- Holds a linear motor's laminated core down on its aluminium base. Three bars share one core; six per vehicle, 1,800 a year.
- Datum: the core's underside, z up; y across the core, which is 56 wide.
- The core has a dovetail slot along y, open below: 9.5 wide at z 0, flanks leaning out 30° from upright, roof at z 6.6.
- Two M5 screws come up through the base at y ±16. Their tips end at z 5.5.
- Windings overhang both ends of the core by 5.5, from z 10.25 up.
- Load per bar: 50 N upward from the magnets, 55 N of thrust, always reversing.
- Later the whole core is potted in resin, so the screws can't be retightened.

The bar is a nut that fills the slot. Its screws pull it down on the two flanks, and so draw the core on the base.

For that it must not touch the base itself. Its underside lies at z 0.3, so the whole screw force goes into the flanks. The top is at 5.8, which leaves 0.8 mm under the slot's roof. Between them the sides follow the slot's 30°, from 9.8 mm wide below to 16.2 mm above. It is as long as the core is wide, 56 mm, which spreads the force over all the laminations. The windings begin 4.45 mm above its top.

The screws reach only 5.2 mm into the thread, and nobody can tighten them again. That is short for aluminium, so I mill the bar from C45 steel and tap both M5 holes right through.

The part in build123d (millimetres):

```python
"""Core bar. Its screws draw it down on the dovetail's flanks, and the core on the base."""

import math
from build123d import *

def grid(xs, ys):
    return [(x, y) for x in xs for y in ys]


def both(half, middle=0):
    return (middle - half, middle + half)


CORE_W = 56
CORE_SCREW_Y = both(16)
DOVETAIL_W = 9.5
DOVETAIL_H = 5.8
DOVETAIL_FLARE = 30
UP = (0, 0, 1)
FAR = (0, 1, 0)
RIGHT = (1, 0, 0)
CENTRE = [(0, 0)]
CUT = Mode.SUBTRACT


def outline(points):
    """A sketch through corners (x, y) or (x, y, radius)."""
    with BuildSketch() as sketch:
        Polygon(*[p[:2] for p in points], align=None)
        for x, y, *radius in points:
            if radius:
                fillet(sketch.vertices().sort_by_distance((x, y, 0))[0], radius[0])
    return sketch.sketch


def mirrored_x(half):
    return half + [(-x, y, *r) for x, y, *r in reversed(half)]


def push(sketch, span, axis="Z", mode=Mode.ADD):
    """Extrudes a sketch over a span. Its coordinates are y, z along X; x, z along Y; x, y along Z."""
    start, end = sorted(span)
    plane, way = {"X": (Plane.YZ.offset(start), RIGHT), "Y": (Plane.XZ.offset(-start), FAR), "Z": (Plane.XY.offset(start), UP)}[axis]
    extrude(plane * sketch, end - start, dir=way, mode=mode)


def prism(points, span, axis="Z", mode=Mode.ADD):
    push(outline(points), span, axis, mode)


def rod(diameter, span, at=CENTRE, axis="Z", mode=Mode.ADD):
    with BuildSketch() as sketch:
        with Locations(*at):
            Circle(diameter / 2)
    push(sketch.sketch, span, axis, mode)


def holes(diameter, span, at=CENTRE, axis="Z"):
    rod(diameter, span, at, axis, CUT)


def dovetail(low, high):
    return mirrored_x([(DOVETAIL_W / 2 + z * math.tan(math.radians(DOVETAIL_FLARE)), z) for z in (low, high)])


with BuildPart() as part:
    prism(dovetail(0.3, DOVETAIL_H), both(CORE_W / 2), "Y")
    holes(5, (0, DOVETAIL_H), grid([0], CORE_SCREW_Y))

result = part.part
```
